A printed nylon fin on an underwater vehicle has to be joined to its steel shaft so that a crew can replace the fin with a screwdriver and leave the shaft alone. Seen from the floor of the slot in the shaft's head (7 mm wide, walls 1.9 mm high, one M3 thread in its middle), the joining piece passes a 14.5 mm hole in the cone, whose skin lies 4.3 mm up, and enters the fin, whose root is 5.7 mm up and whose symmetrical section is 10.4 mm thick at the shaft's axis. Seawater surrounds it; the fin brings 30 N sideways at 36.5 mm and ends at 68.5 mm, and 400 pieces a year are required.

Nylon threads would wear out with repeated changes, so metal must hold the screws. I mill a two-pronged fork from 316 bar.

Its foot is 4 mm thick and fits the shaft's slot. One M3 screw with a small 4.5 mm head goes down the 4.8 mm gap between the prongs. At 30 N the screw sees 30 × 36.5/5.2 = 211 N, against a proof load of about 2,260 N.

The prongs are 2.8 mm thick and clamp a tongue of the fin between them. Two M2.5 screws cross at 10.8 and 17.3 mm; one prong is countersunk and the other threaded, so no nut is needed. The fork is as thick as the fin there, 10.4 mm, and lies flush in its surface. Its outer end is round, which spares the nylon a sharp inside corner.

The part in FreeCAD (millimetres):

```python
"""Root fork."""

import FreeCAD as App
import Part
from FreeCAD import Vector

CLOSE = 0.03
CLEAR = {2.5: 2.9, 3: 3.4}
SINK_D = 4.9  # countersink for ISO 7046 M2.5
FORK_W = 7
FORK_T = 10.4
FORK_L = 21.5
FORK_SCREWS = (10.8, 17.3)
FORK_SLOT = 4.8
FORK_FOOT = 4
FORK_HOLE = 3.2


def fork_outline(width, length, y):
    """A strip with a round end, in the plane of the fin."""
    r = width / 2
    a, b = Vector(-r, y, 0), Vector(r, y, 0)
    c, d = Vector(r, y, length - r), Vector(-r, y, length - r)
    edges = [
        Part.LineSegment(a, b).toShape(),
        Part.LineSegment(b, c).toShape(),
        Part.Arc(c, Vector(0, y, length), d).toShape(),
        Part.LineSegment(d, a).toShape(),
    ]
    return Part.Face(Part.Wire(edges))


def countersunk(depth, place):
    """A countersunk clearance hole, going in along +y from its place."""
    y = Vector(0, 1, 0)
    start = place - y * 0.5
    sink = Part.makeCone(SINK_D / 2 + 0.5, CLEAR[2.5] / 2, (SINK_D - CLEAR[2.5]) / 2 + 0.5, start, y)
    return sink.fuse(Part.makeCylinder(CLEAR[2.5] / 2, depth + 0.5, start, y))


FORK_HOLES = [Vector(0, -FORK_T / 2, z) for z in FORK_SCREWS]
FORK_CHEEK = (FORK_T - FORK_SLOT) / 2

outline = fork_outline(FORK_W - CLOSE, FORK_L, -FORK_T / 2)
fork = outline.extrude(Vector(0, FORK_T, 0))
fork = fork.cut(Part.makeBox(2 * FORK_W, FORK_SLOT, FORK_L, Vector(-FORK_W, -FORK_SLOT / 2, FORK_FOOT)))
fork = fork.cut(Part.makeCylinder(FORK_HOLE / 2, FORK_FOOT + 1, Vector(0, 0, -0.5)))
for place in FORK_HOLES:
    fork = fork.cut(countersunk(FORK_CHEEK + 0.5, place))
    fork = fork.cut(Part.makeCylinder(2.5 / 2, FORK_T + 1, place - Vector(0, 0.5, 0), Vector(0, 1, 0)))

result = fork.removeSplitter()
Part.show(result)
```
